Two of these halves make the foot that holds the ball on which a boat's steering cylinder swivels. We need 6,000 a year.

Take the point on the bed under the ball's centre as datum. The ball's centre is 47 mm up. Round the ball lie two plastic half shells, 40 mm outside, each with a 6 mm peg that points sideways and ends 21.3 mm from the centre. The halves meet on the upright plane through the cylinder's axis, and must register there and stay shut.

The cylinder's 25 mm neck swings 10 degrees every way, and so does a 12 mm rod that comes out behind the ball. Its 38 mm cap begins 19 mm in front of the ball's centre.

Thrust is 2.1 kN along the axis, either way, shared by both halves; the shells also wedge the halves apart with about 2 kN. Each half gets two 6 mm hull bolts and a bed area of 65 by 50 mm. The air is salty and damp.

Both halves can be the same casting if everything on the joint face repeats when one is turned round. So each has one tight and one free 4 mm dowel hole, 7 mm to either side of the middle.

I choose gravity die-cast aluminium A356, powder coated. The outside has 1.5 degrees of draft up from the sole; joint face, socket and sole are milled. So is the peg's hole, with a flat end: a drill's point would run 1.8 mm further and break through the 1.5 mm wall behind it. The other holes are drilled, and the dowel holes then reamed, as tight and free differ by only 0.04 mm.

In the 40 mm socket a 6.1 mm hole, 22 mm deep from the ball's centre, takes the peg and leaves 0.7 mm beyond its end. Cross bolts of 6 mm pass 72 and 18 mm above the bed, over and under the ball, so the faces clamp solid and the ball stays free.

The sole is 56 by 45 mm and 9 mm thick, with a gusset up to the block. Its two slots are 7 mm wide along the thrust and 9 mm long across it, so adjustment doesn't loosen the thrust direction. Each far hull bolt sees about 1,045 × 47 / 48 = 1.0 kN.

The model, in FreeCAD:

```python
"""Foot half."""

import math

import FreeCAD as App
import Part
from FreeCAD import Vector

AXIS_Z = 47
DRAFT, CAST_R, ROOT_R = 1.5, 0.8, 1.5
BLOCK_L, BLOCK_W, BLOCK_H, HOUSING_R = 25.5, 27, 43, 23.5
BOSS_D, BOSS_W = 13.5, 21.7
GUSSET_Y, GUSSET_W, GUSSET_H = 24, 28.5, 35
SOLE_L, SOLE_W, SOLE_T, SOLE_R = 56, 45, 9, 4
SLOT_X, SLOT_Y, SLOT_L, SLOT_W = 20, 36, 9, 7  # for two M6 hull bolts
BOLT_D, BOLT_HOLE, SPOT_D = 6, 6.6, 14
CROSS_BOLTS = ((72, 20.5, 50), (18, 26.8, 65))  # height, spot face from the middle, length
SOCKET_D = 40
DOWEL_D = 4
DOWEL_X = 7
DOWEL_Z = 8
DOWEL_DRILL, DOWEL_DEPTH, DOWEL_FIT = 3.8, 7, 0.02  # each half has one tight and one free hole
PEG_D = 6
PEG_PLAY = 0.1
PEG_HOLE_Y = 22
LEAN = math.tan(math.radians(DRAFT))


def on_circle(r, z, angle):
    """The point at an angle on a circle of radius r about (0, z)."""
    a = math.radians(angle)
    return (r * math.cos(a), z + r * math.sin(a))


def polygon_face(points):
    """The flat face inside a closed polygon."""
    return Part.Face(Part.makePolygon(points + points[:1]))


def sole_outline(z):
    """The outline of the drafted sole at height z, carried back to the middle."""
    inset = z * LEAN
    x = SOLE_L / 2 - inset
    back, front = -inset, -SOLE_W + inset
    r = SOLE_R - inset
    mid = r * (1 - math.sqrt(0.5))
    p1, p2 = Vector(-x, back, z), Vector(-x, front + r, z)
    p3, p4 = Vector(-x + r, front, z), Vector(x - r, front, z)
    p5, p6 = Vector(x, front + r, z), Vector(x, back, z)
    return Part.Wire([
        Part.LineSegment(p1, p2).toShape(),
        Part.Arc(p2, Vector(-x + mid, front + mid, z), p3).toShape(),
        Part.LineSegment(p3, p4).toShape(),
        Part.Arc(p4, Vector(x - mid, front + mid, z), p5).toShape(),
        Part.LineSegment(p5, p6).toShape(),
        Part.LineSegment(p6, p1).toShape(),
    ])


def slot_outline(x, z):
    """The outline of the slot at x, at height z."""
    r = SLOT_W / 2 + z * LEAN
    front = -SLOT_Y - (SLOT_L - SLOT_W) / 2
    back = -SLOT_Y + (SLOT_L - SLOT_W) / 2
    p1, p2 = Vector(x + r, front, z), Vector(x + r, back, z)
    p3, p4 = Vector(x - r, back, z), Vector(x - r, front, z)
    return Part.Wire([
        Part.LineSegment(p1, p2).toShape(),
        Part.Arc(p2, Vector(x, back + r, z), p3).toShape(),
        Part.LineSegment(p3, p4).toShape(),
        Part.Arc(p4, Vector(x, front - r, z), p1).toShape(),
    ])


def gusset_outline(length, z):
    """The outline of the gusset at height z, carried back to the middle."""
    x = length / 2 - z * LEAN
    front, back = -GUSSET_W + z * LEAN, -z * LEAN
    return Part.makePolygon([
        Vector(-x, front, z),
        Vector(x, front, z),
        Vector(x, back, z),
        Vector(-x, back, z),
        Vector(-x, front, z),
    ])


def foot_casting():
    """The outside of a foot half, drafted upward from the sole."""
    top_z = CROSS_BOLTS[0][0]

    # block and round housing
    top = Vector(-BLOCK_L, 0, AXIS_Z + HOUSING_R)
    arc_end = Vector(-BLOCK_L, *on_circle(HOUSING_R, AXIS_Z, 180 - DRAFT))
    arc = Part.Arc(top, Vector(-BLOCK_L, *on_circle(HOUSING_R, AXIS_Z, 135)), arc_end)
    lines = Part.makePolygon([
        arc_end,
        Vector(-BLOCK_L, -HOUSING_R - (AXIS_Z - BLOCK_H) * LEAN, BLOCK_H),
        Vector(-BLOCK_L, BLOCK_H * LEAN - BLOCK_W, BLOCK_H),
        Vector(-BLOCK_L, -BLOCK_W, 0),
        Vector(-BLOCK_L, 0, 0),
        top,
    ])
    half = Part.Face(Part.Wire([arc.toShape()] + lines.Edges)).extrude(Vector(2 * BLOCK_L, 0, 0))
    half = half.makeFillet(CAST_R, [
        e for e in half.Edges
        if abs(e.CenterOfMass.z - BLOCK_H) < 0.1 and abs(e.CenterOfMass.x) < 0.1
    ])
    foot, head = BLOCK_L / 2, BLOCK_L / 2 - 2 * AXIS_Z * LEAN
    flanks = polygon_face([
        Vector(-foot, 0, 0),
        Vector(foot, 0, 0),
        Vector(head, 0, 2 * AXIS_Z),
        Vector(-head, 0, 2 * AXIS_Z),
    ]).extrude(Vector(0, -SOLE_W, 0))
    half = half.common(flanks)

    # boss of the top bolt
    root = BOSS_D / 2 + (top_z - AXIS_Z) * LEAN
    x, z = on_circle(BOSS_D / 2, top_z, DRAFT)
    right, left = Vector(x, 0, z), Vector(-x, 0, z)
    arc = Part.Arc(right, Vector(0, 0, top_z + BOSS_D / 2), left)
    lines = Part.makePolygon([left, Vector(-root, 0, AXIS_Z), Vector(root, 0, AXIS_Z), right])
    boss = Part.Face(Part.Wire([arc.toShape()] + lines.Edges)).extrude(Vector(0, -HOUSING_R, 0))
    boss_side = polygon_face([
        Vector(-BOSS_D, 0, AXIS_Z),
        Vector(-BOSS_D, 0, 2 * AXIS_Z),
        Vector(-BOSS_D, -BOSS_W + (2 * AXIS_Z - top_z) * LEAN, 2 * AXIS_Z),
        Vector(-BOSS_D, -BOSS_W - (top_z - AXIS_Z) * LEAN, AXIS_Z),
    ]).extrude(Vector(2 * BOSS_D, 0, 0))
    half = half.fuse(boss.common(boss_side)).removeSplitter()

    # sole, with slots that widen upward
    sole = Part.makeLoft([sole_outline(0), sole_outline(SOLE_T)], True, True)
    for x in (-SLOT_X, SLOT_X):
        slot = Part.makeLoft([slot_outline(x, 0), slot_outline(x, SOLE_T)], True, True)
        sole = sole.cut(slot)

    # gusset
    gusset = Part.makeLoft(
        [gusset_outline(SOLE_L, SOLE_T), gusset_outline(BLOCK_L, GUSSET_H)], True, True
    )

    # one drafted plane forms the back of both sole and gusset
    trim = polygon_face([
        Vector(-SOLE_L, -GUSSET_Y + AXIS_Z * LEAN, -AXIS_Z),
        Vector(-SOLE_L, -GUSSET_Y - AXIS_Z * LEAN, AXIS_Z),
        Vector(-SOLE_L, -2 * SOLE_W, AXIS_Z),
        Vector(-SOLE_L, -2 * SOLE_W, -AXIS_Z),
    ]).extrude(Vector(2 * SOLE_L, 0, 0))
    half = half.fuse(sole.fuse(gusset).common(trim)).removeSplitter()

    sole_top = [
        f for f in half.Faces
        if f.BoundBox.ZLength < 0.1 and abs(f.CenterOfMass.z - SOLE_T) < 0.1
    ][0]
    half = half.makeFillet(ROOT_R, sole_top.OuterWire.Edges)
    half = half.makeFillet(ROOT_R, [
        e for e in half.Edges
        if not e.Degenerated
        and isinstance(e.Curve, Part.Ellipse)
        and 1 < abs(e.CenterOfMass.x) < BOSS_D * 0.6
    ])
    return half.makeFillet(ROOT_R, [
        e for e in half.Edges
        if abs(e.Length - GUSSET_H) < 0.1 and abs(e.CenterOfMass.y + GUSSET_Y) < 1
    ])  # gusset to block


half = foot_casting()
socket = Part.makeSphere(SOCKET_D / 2)
# poles to the sides and seam to the open side, clear of the casting
socket.Placement = App.Placement(Vector(0, 0, AXIS_Z), App.Rotation(Vector(1, 1, 1), 120))
half = half.cut(socket)
half = half.cut(
    Part.makeCylinder((PEG_D + PEG_PLAY) / 2, PEG_HOLE_Y, Vector(0, 0, AXIS_Z), Vector(0, -1, 0))
)

drill_end = DOWEL_DEPTH + 1
drill_tip = drill_end + DOWEL_DRILL / 2 / math.tan(math.radians(59))
for side in (1, -1):
    r = (DOWEL_D - side * DOWEL_FIT) / 2
    dowel_hole = polygon_face([
        Vector(0, 0, 0),
        Vector(r, 0, 0),
        Vector(r, -DOWEL_DEPTH, 0),
        Vector(DOWEL_DRILL / 2, -DOWEL_DEPTH, 0),
        Vector(DOWEL_DRILL / 2, -drill_end, 0),
        Vector(0, -drill_tip, 0),
    ]).revolve(Vector(0, 0, 0), Vector(0, 1, 0), 360)
    half = half.cut(dowel_hole.translated(Vector(side * DOWEL_X, 0, DOWEL_Z)))

for z, y, _ in CROSS_BOLTS:
    spot = Part.makeCylinder(SPOT_D / 2, BOLT_D, Vector(0, -y, z), Vector(0, -1, 0))
    bolt_hole = Part.makeCylinder(BOLT_HOLE / 2, y, Vector(0, 0, z), Vector(0, -1, 0))
    half = half.cut(spot).cut(bolt_hole)

result = half.removeSplitter()
Part.show(result)
```
